We need a gear wheel that turns over a fixed tower in a servo. Take the wheel's axis and the underside of its teeth as datum. The tower is 7.2 mm across and ends at z 2.1, with a brass thrust face on it at z 2.3. A 12-tooth pinion, module 0.3, 20°, shifted by +0.4, drives the wheel from an axis 9 mm away, with teeth from z -0.7 to 1.5; the step is 4:1. The wheel must pass up to 0.13 N m to a 10-tooth pinion of module 0.4, shifted by +0.4. That pinion's end, turned down to 4.4 mm, starts at z 2.3 and is 2 mm long. Another gear, 6.4 mm across, turns on the 9 mm axis from z 1.6 up, and a 14.5 mm wheel on the same axis from z 5.75. Speed is about 1,600 rpm, in grease; 1,500 a year.

The teeth must sit low and the pinion high, with a tower between, so the wheel becomes a bell. A 4:1 step gives 48 teeth, shifted by -0.4 to hold the 9 mm centres, with a tip circle of 14.76 mm.

The teeth are 1.3 mm wide, because above z 1.6 they would strike the neighbouring gear. The load is 0.13 / 0.0072 = 18 N, or 46 MPa over that face before the tooth-form factor.

The bell is 7.8 mm inside, 0.3 mm clear of the tower, and 9.8 mm outside. That leaves a 1 mm wall and 0.9 mm to the 6.4 mm gear. Its 2 mm web has a toothed hole, 0.02 mm tight, into which the pinion is pressed, so that teeth rather than friction pass the torque.

I turn it from 16MnCr5, broach the hole, hob the teeth and case-harden them.

The model, in FreeCAD:

```python
"""Second wheel. A bell that turns over the fixed tower."""

import math
import FreeCAD as App
import Part
from FreeCAD import Vector

LEAD_IN = 0.3


class Teeth:
    def __init__(self, module, count, shift, thinned, angle=20):
        self.module = module
        self.count = count
        self.shift = shift
        self.thinned = thinned  # half the mesh's backlash
        self.angle = angle

    @property
    def tip_d(self):
        return self.module * (self.count + 2 + 2 * self.shift)

    @property
    def root_d(self):
        return self.module * (self.count - 2.5 + 2 * self.shift)


SHIFT = 0.4
MESHES = [(0.3, 10, 50, 0.03), (0.3, 12, 48, 0.03), (0.4, 10, 35, 0.024), (0.5, 10, 33, 0.02)]  # module, teeth, teeth, backlash
STAGES = [(Teeth(m, small, SHIFT, backlash / 2), Teeth(m, large, -SHIFT, backlash / 2)) for m, small, large, backlash in MESHES]
_, (_, SECOND_WHEEL), (SECOND_PINION, _), _ = STAGES
INSERT_L = 1.7
SECOND_PIN_Z = 25.5
STUB_PRESS, STUB_ROOT_ROOM = 0.02, 0.2
SECOND_Z, SECOND_FACE, SECOND_STUB_D = 24.9, 1.3, 4.4
SECOND_PINION_Z, BELL_D, BELL_BORE, BELL_WEB = SECOND_PIN_Z + INSERT_L, 9.8, 7.8, 2


def polar(radius, angle):
    return Vector(radius * math.cos(angle), radius * math.sin(angle), 0)


def flank(teeth, d, thinned):
    """Half the angle that an involute tooth takes up at diameter d."""
    pressure = math.radians(teeth.angle)
    pitch_d = teeth.module * teeth.count
    there = math.acos(min(1, pitch_d * math.cos(pressure) / d))
    thick = teeth.module * (math.pi / 2 + 2 * teeth.shift * math.tan(pressure)) - thinned
    return thick / pitch_d + math.tan(pressure) - pressure - math.tan(there) + there


def teeth_outline(teeth, tip_d=None, root_d=None, thinner=0):
    """Spur teeth with rounded roots, the first on +x."""
    tip_d, root_d, pitch = tip_d or teeth.tip_d, root_d or teeth.root_d, 2 * math.pi / teeth.count
    foot_d = root_d + 0.4 * teeth.module
    start_d = max(foot_d, teeth.module * teeth.count * math.cos(math.radians(teeth.angle)))
    rise = [(d / 2, flank(teeth, d, teeth.thinned + thinner)) for d in (start_d, (start_d + tip_d) / 2, tip_d)]
    foot, tip = rise[0][1], rise[-1][1]
    outline = []
    for k in range(teeth.count):
        turn = k * pitch
        if start_d > foot_d:
            outline.append(Part.LineSegment(polar(foot_d / 2, turn - foot), polar(start_d / 2, turn - foot)))
        outline.append(Part.Arc(*[polar(r, turn - half) for r, half in rise]))
        outline.append(Part.Arc(*[polar(tip_d / 2, turn + side * tip) for side in (-1, 0, 1)]))
        outline.append(Part.Arc(*[polar(r, turn + half) for r, half in reversed(rise)]))
        if start_d > foot_d:
            outline.append(Part.LineSegment(polar(start_d / 2, turn + foot), polar(foot_d / 2, turn + foot)))
        outline.append(Part.Arc(polar(foot_d / 2, turn + foot), polar(root_d / 2, turn + pitch / 2), polar(foot_d / 2, turn + pitch - foot)))
    return Part.Face(Part.Wire([curve.toShape() for curve in outline]))


def toothed_hole(pinion, stub_d):
    return teeth_outline(pinion, stub_d - STUB_PRESS, pinion.root_d + STUB_ROOT_ROOM, STUB_PRESS)


hollow = SECOND_PINION_Z - SECOND_Z
wheel = teeth_outline(SECOND_WHEEL).extrude(Vector(0, 0, SECOND_FACE))
bell = Part.makeCylinder(BELL_D / 2, hollow + BELL_WEB)
rim = [e for e in bell.Edges if e.CenterOfMass.z > hollow + BELL_WEB - 0.01]
bell = bell.makeChamfer(LEAD_IN, rim)
wheel = wheel.fuse(bell).removeSplitter()
wheel = wheel.cut(Part.makeCylinder(BELL_BORE / 2, hollow))
socket = toothed_hole(SECOND_PINION, SECOND_STUB_D).extrude(Vector(0, 0, BELL_WEB))
wheel = wheel.cut(socket.translated(Vector(0, 0, hollow)))

result = wheel.removeSplitter()
Part.show(result)
```
